This deck closes the frame of a delivery robot, carries its head and holds two door latches. Sizes are in mm; x is forward, y left, z up from the floor under the drive axle.

- Upper face: z 912.
- Front posts: inner faces at y ±206, M5 screws at x -50, z 818 and 834. Rear posts: front faces at x -170, M5 screws at y ±180, z 834.
- Head feet: M4 at (-150, ±55) and (164, ±55).
- Latch brackets: M4 at (140.1, ±78.1) and (131.6, ±69.6).
- Upright 8 mm rods at (108.4, ±204.1) prop it from below.
- A 10 mm square steel bar lies on top along x 85, with M4 screws at y ±60 and ±202.
- Side covers screw to upright faces at x 96, y ±180, z 927.
- Two 80 x 90 circuit boards, centred at (-30, ±128).
- Load: a 5 kg head, and 200 N leant on its screen. A latch may drop 0.8.
- 3,000 a year.

The deck must reach three sets of upright faces from one level face, so it is a single bent sheet. I use 2.28 mm aluminium 5052-H32, which bends at a radius equal to its thickness and saves mass high up. Laser cutting and bending need no tool of their own.

Two side flanges drop to the front posts. The rear flange is 192 mm wide at its bend and spreads to 380 mm below, to reach both rear posts. Two small tabs bend up for the side covers.

The sheet runs 212 mm ahead of the front posts, too far to hold a latch within 0.8 mm by itself. It has 8.2 mm holes for the rods that prop it, and 4.5 mm holes for the bar that stiffens it between them. Clinch nuts take the post, latch and cover screws, so nobody has to hold a nut inside the frame.

The part in FreeCAD (millimetres):

```python
"""Top deck."""

import math
import FreeCAD as App
import Part
from FreeCAD import Vector

X, Y, Z = Vector(1, 0, 0), Vector(0, 1, 0), Vector(0, 0, 1)
SIDES = (1, -1)  # left, right
FAR = 400  # past every outer face
DECK_T, TOP_DECK_Z = 2.28, 912  # thickness, and upper face
POST = 20
FRONT_POST = (-50, 216)
REAR_POST = (-180, 180)
DECK_Y, DECK_REAR = FRONT_POST[1] - POST / 2, REAR_POST[0] + POST / 2
TOP_SCREWS_Z = (818, 834)
TOP_BAR_X, TOP_BAR = 85, (416, (6, 148, 268, 410))  # lies on the top deck, and carries its front from one stop rod to the other
ARCH_LUG = (96, 180, 927)  # its screw is reached through the door opening
HEAD_FEET = [(x, s * 55) for x in (-150, 164) for s in SIDES]
HINGE = (64, 216)
STOP_ROD_HOLE = 8.2
STOP_ROD_R = 46
STOP_ROD_ANGLE = -15
LEAF_PULL = 45
LOCK_SCREWS = (-14, -26)
LOCK_FEET = [(150, 88, TOP_DECK_Z)]  # on the top deck
BOARDS = {"head": (80, 90)}
BOARD_HOLES = {name: [(s * (w / 2 - 4.5), t * (h / 2 - 4.5)) for s in SIDES for t in SIDES] for name, (w, h) in BOARDS.items()}


def polar(radius, degrees):
    return radius * math.cos(math.radians(degrees)), radius * math.sin(math.radians(degrees))


def shifted(points, dx=0, dy=0):
    return [(p[0] + dx, p[1] + dy, *p[2:]) for p in points]


def both_sides(points):
    """Half an outline, and its mirror image across the first axis."""
    return points + [(p[0], -p[1], *p[2:]) for p in reversed(points) if p[1]]


def left_and_right(points):
    """Half an outline, and its mirror image across the second axis."""
    return points + [(-p[0], *p[1:]) for p in reversed(points) if p[0]]


def outline(corners):
    """A face through corners (point,) and rounded corners (point, radius)."""
    runs, edges = [], []
    for k, (corner, *radius) in enumerate(corners):
        if not radius:
            runs.append((corner, corner, None))
        else:
            r = radius[0]
            a = (corners[k - 1][0] - corner).normalize()
            b = (corners[(k + 1) % len(corners)][0] - corner).normalize()
            half = math.acos(a.dot(b)) / 2
            start, end = corner + a * (r / math.tan(half)), corner + b * (r / math.tan(half))
            middle = corner + (a + b).normalize() * (r * (1 / math.sin(half) - 1))
            runs.append((start, end, Part.Arc(start, middle, end).toShape()))
    for (_, end, edge), (start, _, _) in zip(runs, runs[1:] + runs[:1]):
        if edge is not None:
            edges.append(edge)
        if (end - start).Length > 1e-6:
            edges.append(Part.LineSegment(end, start).toShape())
    return Part.Face(Part.Wire(edges))


def side_view(points, y0=-FAR, y1=FAR):
    """A prism across the robot, from an outline in x and z."""
    return outline([(Vector(x, y0, z), *r) for x, z, *r in points]).extrude(Y * (y1 - y0))


def front_view(points, x0, x1):
    """A prism along the robot, from an outline in y and z."""
    return outline([(Vector(x0, y, z), *r) for y, z, *r in points]).extrude(X * (x1 - x0))


def rod(at, way, d, length):
    """A cylinder along its way."""
    return Part.makeCylinder(d / 2, length, Vector(*at), way)


def bent(points, t):
    """Section of a bent sheet: one face runs through the points, and the metal lies to their left."""
    points = [Vector(p[0], p[1], 0) for p in points]
    ways = [(b - a).normalize() for a, b in zip(points, points[1:])]
    near, far = [], []
    for p, a, b in zip(points, ways[:1] + ways, ways + ways[-1:]):
        q, turn = p + Z.cross(a + b) * (t / (1 + a.dot(b))), a.cross(b).z
        near.append((p.x, p.y, t + t * (turn > 0)) if abs(turn) > 1e-6 else (p.x, p.y))
        far.append((q.x, q.y, t + t * (turn < 0)) if abs(turn) > 1e-6 else (q.x, q.y))
    return near + far[::-1]


def plan_view(points, z0, z1):
    """An upright prism, from an outline in x and y."""
    return outline([(Vector(x, y, z0), *r) for x, y, *r in points]).extrude(Z * (z1 - z0))


def holes(points, d, z, reach=6):
    """Upright holes through a sheet that lies at this height."""
    return [rod((x, y, z - reach), Z, d, 2 * reach) for x, y in points]


def pairs(*points):
    """Each point on the left and on the right."""
    return [(x, s * y) for x, y in points for s in SIDES]


CLINCH_HOLE = {4: 5.4, 5: 6.4}
STANDOFF_HOLE = 4.2
BOARD_SEATS = {"head": [(-30, -128, TOP_DECK_Z - DECK_T), (-30, 128, TOP_DECK_Z - DECK_T)]}


def standoffs(*boards):
    return [(x + dx, y + dy, z) for board in boards for x, y, z in BOARD_SEATS[board] for dx, dy in BOARD_HOLES[board]]


STOP_RODS = pairs(*shifted([polar(STOP_ROD_R, STOP_ROD_ANGLE)], *HINGE))
TOP_BAR_AT = App.Placement(Vector(TOP_BAR_X, -TOP_BAR[0] / 2, 0), App.Rotation(Z, 90))
LOCK_BRACKETS = [App.Placement(Vector(x, s * y, z), App.Rotation(Z, s * LEAF_PULL)) for x, y, z in LOCK_FEET for s in SIDES]


def spots(places, distances):
    """Points in plan, so far along the x axis of each place."""
    return [tuple(place.multVec(X * d))[:2] for place in places for d in distances]


TOP_BAR_SCREWS = spots([TOP_BAR_AT], TOP_BAR[1])

low, top = TOP_SCREWS_Z[0] - 10, TOP_DECK_Z
x, y, z = ARCH_LUG
plan = [(172, 64, 12), (128, 160, 12), (x - 8, 160, 2), (x - 8, 195, 2), (116, 195, 7), (116, 212, 8), (80, 212, 12), (56, 194, 12), (-76, 194, 20), (-162, 96)]
deck = plan_view(both_sides(plan), top - DECK_T, top)
deck = deck.fuse(front_view(bent([(DECK_Y, low), (DECK_Y, top), (-DECK_Y, top), (-DECK_Y, low)], DECK_T), FRONT_POST[0] - 18, FRONT_POST[0] + 9.5))
for s in SIDES:  # tabs for the side shells' lugs
    deck = deck.fuse(side_view(bent([(x - 12, top - DECK_T), (x, top - DECK_T), (x, z + 9)], DECK_T), s * y - 11, s * y + 11))
    deck = deck.cut(rod((x, s * y, z), Vector(-1, 0, 0), CLINCH_HOLE[4], 5))
leg = left_and_right([(96, top + 1), (96, 890, 10), (160, 846, 10), (190, 846, 4), (190, low + 14, 4)])
deck = deck.fuse(side_view(bent([(-150, top), (DECK_REAR, top), (DECK_REAR, low)], DECK_T)).common(front_view(leg, -FAR, 0)))
deck = deck.removeSplitter()

cuts = [rod((FRONT_POST[0], -FAR, h), Y, CLINCH_HOLE[5], 2 * FAR) for h in TOP_SCREWS_Z]
cuts += [rod((DECK_REAR, s * REAR_POST[1], TOP_SCREWS_Z[1]), X, CLINCH_HOLE[5], 5) for s in SIDES]
cuts += holes(HEAD_FEET + TOP_BAR_SCREWS, 4.5, top) + holes([p[:2] for p in standoffs("head")], STANDOFF_HOLE, top)
cuts += holes(spots(LOCK_BRACKETS, LOCK_SCREWS), CLINCH_HOLE[4], top) + holes(STOP_RODS, STOP_ROD_HOLE, top)

result = deck.cut(cuts).removeSplitter()
Part.show(result)
```
